Datum: mounting face, z = 0, positive toward the barrel.

- Closes the rod end of a 32 mm pneumatic cylinder; carries rod bearing, seals, air port and cushion valve.
- Barrel: face at z = 28, bore 32, counterbore 33.8 x 1.7 for a 31 x 1.2 O-ring; outline 45 mm square.
- Four screws on a 32.5 square bear at z = 22; heads 8.7 across, shanks M6.
- Machine: centring 30 d11, 10 long.
- Along the rod (12 mm), from outside: scraper 22 x 4.8 with 22.6 barb, snap ring 1 thick, washer 19.9 x 2, seal 20 x 4, bush 14 x 15 with 19.8 flange. The seal pushes outward with 241 N.
- Cushion ring: body 29.3, barb 30.7, seat floor at z = 29; air spigot 3.9 at x 5.7, y 10.8. A 16 mm boss enters to z = 14.
- On top: G1/8 port; M4 x 0.5 needle under an M9 x 0.5 sleeve.
- 12 bar, peaks 25; washed daily.
- 20,000 a year.

A deep cavity, a duct and four stepped screw holes in one block call for pressure die casting, here in A380. Turning and tapping then finish the seats and threads.

The cavity is 28.8 mm across with 1 degree of draft and runs to 2.5 mm from the mounting face. Six 2.2 mm ribs hold up the cushion ring, and a seventh contains the air duct. They tie into a 19.4 mm hub round the bush.

The screw pockets narrow from 10 to 9.2 mm, which leaves 0.27 mm round each flange. More draft would use that up.

The nose bore steps down inward, 22, 20 and 14 mm, so every piece in it enters from outside. The snap ring's groove is 20.8 mm: 241 N on its 25.6 mm² shoulder is 9 MPa.

The spigot is 31.9 mm outside and 29.4 mm inside. Its 1.25 mm wall has no room for an O-ring groove, so the O-ring seals in the barrel's counterbore.

The model, in build123d:

```python
"""Front cap."""

import functools
import math
from build123d import *

cap_length = 28
screw_square = 32.5                 # ISO 15552: TG
side, belly_d = 45, 36.4
waist_apex = 9.3                    # where the 45 degree flanks of a waist would meet
crease_r = 1
cap_edge_r = 3
lead_in = 0.3                       # chamfer at the mouths of tapped holes and seats
cap_proud, cap_draft, cap_face_r = 0.2, 0.9, 0.8
pad_top, pad_width, pad_from, pad_r = 22.9, 31, 6.3, 2.5      # pad_top holds at the joint face: the pad falls with the draft, as the top does
pilot_d, front_pilot = 29.9, 10                               # ISO 15552: B 30 d11
nose_d, nose_length, nose_step, nose_edge_r, nose_draft = 28, 18, 1, 0.8, 1.7
nose_blend_r = 1.5
pilot_root_r = 0.4
spigot_d, spigot_length, spigot_lead = 31.9, 6, 0.6
cavity_d, cavity_floor, cavity_draft = 28.8, 2.5, 1           # the cushion cavity cores the block out to walls of 4 at the waists
ribs, rib_pitch, rib_from = 6, 45, 135                        # they bear the cushion seal, and leave the port's way free
rib_wall, rib_tips_d, rib_tip_r, rib_root_r = 2.2, 17.4, 0.8, 1.6
floor_r, bush_hub_d = 0.8, 19.4                               # in the front cap the ribs run down to a hub round the bush
hollow_x, hollow_y, hollow_size, hollow_depth, hollow_draft = 5.8, 19.2, (8, 3.4), 8, 3.5     # cores the top out behind the needle
seat_d, seat_depth, seat_lead = 29.4, 5, 0.4                  # cushion seal's seat
seat_groove_d, seat_groove_at, seat_groove_w = 30.1, 2.5, 1.5 # for the seal's barb
head_hole_d, head_hole_draft = 10, 1                          # cast to size
head_seat, shank_hole_d, shank_hole_draft = 22, 6.4, 2        # ISO 273, fine
port_x, port_z = -5.25, 19.5
port_d = 9.728
port_core = 8.8
port_thread, port_depth = 12, 13.6                            # tapped through into the cavity: 9 of thread, where ISO 16030 asks 7.4
spot_d, spot_depth = 15, 0.4                                  # ISO 16030: the spot face for a fitting's seal
needle_x, needle_z = 5.7, 13
sleeve_m = 9
well_depth = 0.9
sleeve_core, sleeve_tapped = 8.5, 5.4
needle_m = 4
needle_core = 3.5
needle_tapped = 12.6
valve_seat_depth, orifice_d, orifice_depth = 13.9, 1.8, 18
duct_d, duct_y, duct_end, duct_draft = 3.6, 10.8, 13.6, 1.5   # cored in a rib of its own, from the seal's seat to the needle
duct_wall = 1.5
scraper_d, scraper_length, scraper_sunk = 22, 4.8, 0.2
scraper_groove_d = 22.7
scraper_groove_w = 1.5
ring_land, ring_groove_d, ring_groove_w = 1.2, 20.8, 1.1      # for the snap ring
ring_ramp = 1.1                                               # leads the rod seal's lip out of that groove at 20 degrees
ring_thickness = 1
washer_thickness = 2
rod_seal_d = 20
rod_seal_room = 4.5
bush_d = 14
bush_length = 15
bush_flange = 1
scraper_floor = -nose_length + scraper_sunk + scraper_length
ring_at = scraper_floor + ring_land
washer_at = ring_at + ring_thickness
rod_seal_at = washer_at + washer_thickness
bush_at = rod_seal_at + rod_seal_room
housing_floor = bush_at + bush_flange
hub_top = bush_at + bush_length
needle_open, needle_lift = 0.5, 1                             # as set: off its seat, and short of the sleeve's lip
needle_head = 2.7
needle_overrun = 0.4                # the cone seats first, in a wide-drilled orifice too; past that, the head lands on the cap and takes a heavy hand
sleeve_lip = 1
sleeve_height = sleeve_lip + needle_lift + needle_head + needle_open + needle_overrun
sleeve_floor = well_depth + sleeve_height
spigot_end = cap_length + spigot_length
seat_floor = spigot_end - seat_depth
well_mouth = (cap_length - needle_z) * math.tan(math.radians(cap_draft))         # what the pad has fallen at the needle
corners = [(x * screw_square / 2, y * screw_square / 2) for x, y in ((-1, 1), (1, 1), (1, -1), (-1, -1))]


def slope(degrees):
    return math.tan(math.radians(degrees))


def half_section(points):
    """The half section of a round piece, from (diameter, z) corners; a third number rounds a corner."""
    with BuildSketch(Plane.XZ) as sketch:
        with BuildLine():
            Polyline([(d / 2, z) for d, z, *_ in points], close=True)
        make_face()
        for d, z, r in [point for point in points if len(point) == 3]:
            fillet(sketch.vertices().sort_by_distance((d / 2, z, 0))[0], r)
    return sketch.sketch


def lobed_profile(proud, edge_r):
    """The outline that barrel and caps share."""
    half, apex = side / 2 + proud, waist_apex + proud * math.sqrt(2)
    with BuildSketch() as sketch:
        RectangleRounded(2 * half, 2 * half, half - screw_square / 2)
        with PolarLocations(0, 3, start_angle=180, angular_range=270):
            Polygon((apex, 0), (apex + half, -half), (apex + half, half), align=None, mode=Mode.SUBTRACT)
        Circle(belly_d / 2 + proud)
        fillet([v for v in sketch.vertices() if abs(min(abs(v.X), abs(v.Y)) - (half - apex)) < 0.01], edge_r)
        fillet([v for v in sketch.vertices() if abs(math.hypot(v.X, v.Y) - belly_d / 2 - proud) < 0.01 and min(abs(v.X), abs(v.Y)) > 1], crease_r)
    return sketch.sketch


def pad_outline():
    """The flat on top of a cap that carries port and needle."""
    with BuildSketch(Plane((0, pad_top, cap_length), x_dir=(1, 0, 0), z_dir=(0, -1, slope(cap_draft)))) as sketch:
        Trapezoid(pad_width, cap_length - pad_from, 90 - cap_draft, rotation=180, align=(Align.CENTER, Align.MIN))
        fillet(sketch.vertices().sort_by(Axis.Y)[:2], pad_r)
    return sketch.sketch


@functools.cache
def cap_block():
    """The drafted block of either cap, as the die forms it."""
    outline = lobed_profile(cap_proud, cap_edge_r)
    with BuildPart() as block:
        extrude(outline, cap_length)
        draft(block.faces().filter_by(Plane.XY, reverse=True), Plane.XY.offset(cap_length), -cap_draft)
        fillet(block.faces().sort_by(Axis.Z)[0].edges(), cap_face_r)
        extrude(pad_outline(), 2, dir=(0, -1, 0))
    return block.part


def spigot_outline():
    return [(spigot_d - 2 * spigot_lead * slope(30), spigot_end), (spigot_d, spigot_end - spigot_lead), (spigot_d, cap_length)]


def seat_outline():
    return [(seat_d + 2 * seat_lead * slope(30), spigot_end), (seat_d, spigot_end - seat_lead), (seat_d, seat_floor)]


def tapered(d, start, end, angle):
    """Two corners of a drafted boss or core that narrows from start to end."""
    return [(d, start), (d - 2 * abs(end - start) * slope(angle), end)]


def about_axis(points):
    """The half section between an outline and the axis."""
    return half_section([(0, points[0][1]), *points, (0, points[-1][1])])


def drafted(outline, top, floor, angle, tip_r=0):
    """A core that narrows from its outline at z = top down to z = floor."""
    with BuildPart() as core:
        with BuildSketch(Plane.XY.offset(top)):
            add(outline)
        extrude(amount=floor - top)
        draft(core.faces().filter_by(Plane.XY, reverse=True), Plane.XY.offset(top), -angle)
        if tip_r:
            fillet(core.edges().group_by(Axis.Z)[0], tip_r)
    return core.part


def cavity_section():
    """The cushion cavity at the floor of the seal's seat, with six ribs and the duct's."""
    with BuildSketch() as sketch:
        Circle(cavity_d / 2)
        with PolarLocations(rib_tips_d / 2, ribs, rib_from, ribs * rib_pitch):
            RectangleRounded(cavity_d / 2, rib_wall, rib_tip_r, align=(Align.MIN, Align.CENTER), mode=Mode.SUBTRACT)
        with Locations((needle_x, duct_y)):
            Circle(duct_d / 2 + duct_wall, mode=Mode.SUBTRACT)
        fillet([v for v in sketch.vertices() if abs(math.hypot(v.X, v.Y) - cavity_d / 2) < 0.01], rib_root_r)
    return sketch.sketch


@functools.cache
def front_cavity():
    """Round the bush's hub it runs on as a ring of pockets between the ribs."""
    upper = drafted(cavity_section(), seat_floor, hub_top, cavity_draft)
    with BuildSketch() as pockets:
        add(Pos(0, 0, -hub_top) * upper.faces().sort_by(Axis.Z)[0])
        Circle(bush_hub_d / 2, mode=Mode.SUBTRACT)
        fillet([v for v in pockets.vertices() if abs(math.hypot(v.X, v.Y) - bush_hub_d / 2) < 0.01], floor_r + 0.3)
    return upper + [drafted(pocket, hub_top, cavity_floor, cavity_draft, floor_r) for pocket in pockets.faces()]


def top_hollow():
    with BuildSketch() as sketch:
        with Locations((hollow_x, hollow_y)):
            SlotOverall(*hollow_size)
    return drafted(sketch.sketch, cap_length, cap_length - hollow_depth, hollow_draft, floor_r)


screw_hole = tapered(head_hole_d, 0, head_seat, head_hole_draft) + tapered(shank_hole_d, head_seat, cap_length, -shank_hole_draft)
duct = tapered(duct_d, seat_floor, duct_end, duct_draft)


def nose_outline():
    """The front cap's nose, from its tip to the centring diameter."""
    root = nose_d + 2 * (nose_length - front_pilot - nose_step) * slope(nose_draft)
    return [(nose_d, -nose_length), (root, -front_pilot - nose_step, nose_blend_r), (pilot_d, -front_pilot, nose_blend_r), (pilot_d, 0)]


def nose_bore_outline():
    """The scraper's seat and the rod seal's housing, from the nose's tip inward."""
    return [(scraper_d + 0.6, -nose_length), (scraper_d, -nose_length + 0.3), (scraper_d, scraper_floor),
            (rod_seal_d + 0.8, scraper_floor), (rod_seal_d, scraper_floor + 0.6), (rod_seal_d, housing_floor),
            (bush_d + 0.8, housing_floor), (bush_d, housing_floor + 0.6)]


nose_grooves = [(scraper_groove_d, scraper_floor - scraper_groove_w, scraper_groove_w), (ring_groove_d, ring_at, ring_groove_w)]
ramp_outline = [(ring_groove_d, ring_at + ring_groove_w), (rod_seal_d, ring_at + ring_groove_w + ring_ramp)]


def cap(outside, edge_r, cavity):
    """A cap from the half section of its outer boss, the radius on that, and its cushion cavity."""
    block, hollow = cap_block(), top_hollow()
    top = Plane((0, pad_top, 0), x_dir=(1, 0, 0), z_dir=(0, 1, 0))
    with BuildPart() as part:
        add(block)
        revolve(about_axis(outside), Axis.Z)
        fillet(part.faces().sort_by(Axis.Z)[0].edges(), edge_r)
        fillet([e for e in part.edges().filter_by(GeomType.CIRCLE) if abs(e.radius - pilot_d / 2) < 0.01 and abs(e.arc_center.Z) < 0.01], pilot_root_r)
        revolve(about_axis(spigot_outline()), Axis.Z)
        revolve(about_axis(seat_outline()), Axis.Z, mode=Mode.SUBTRACT)
        with Locations((0, 0, seat_floor + seat_groove_at + seat_groove_w / 2)):
            Cylinder(seat_groove_d / 2, seat_groove_w, mode=Mode.SUBTRACT)
        add([cavity, hollow], mode=Mode.SUBTRACT)
        for place, outline in [*((corner, screw_hole) for corner in corners), ((needle_x, duct_y), duct)]:
            revolve(Pos(*place) * about_axis(outline), Axis((*place, 0), (0, 0, 1)), mode=Mode.SUBTRACT)
        with Locations(top), Locations((port_x, -port_z)):
            CounterBoreHole(port_core / 2, spot_d / 2, spot_depth, port_depth)
            CounterSinkHole(port_d / 2, port_d / 2 + lead_in + spot_depth, port_thread, 90)
        with Locations(top), Locations((needle_x, -needle_z)):
            CounterSinkHole(sleeve_m / 2, sleeve_m / 2 + lead_in + well_mouth, sleeve_tapped, 90)
            Hole(sleeve_core / 2, sleeve_floor)
            CounterBoreHole(needle_core / 2, needle_m / 2, needle_tapped, valve_seat_depth)
            Hole(orifice_d / 2, orifice_depth)
    return part.part


blank = cap(nose_outline(), nose_edge_r, front_cavity())
with BuildPart() as part:
    add(blank)
    revolve(about_axis([*nose_bore_outline(), (bush_d, hub_top)]), Axis.Z, mode=Mode.SUBTRACT)
    for d, start, width in nose_grooves:
        with Locations((0, 0, start + width / 2)):
            Cylinder(d / 2, width, mode=Mode.SUBTRACT)
    revolve(about_axis(ramp_outline), Axis.Z, mode=Mode.SUBTRACT)

result = part.part
```
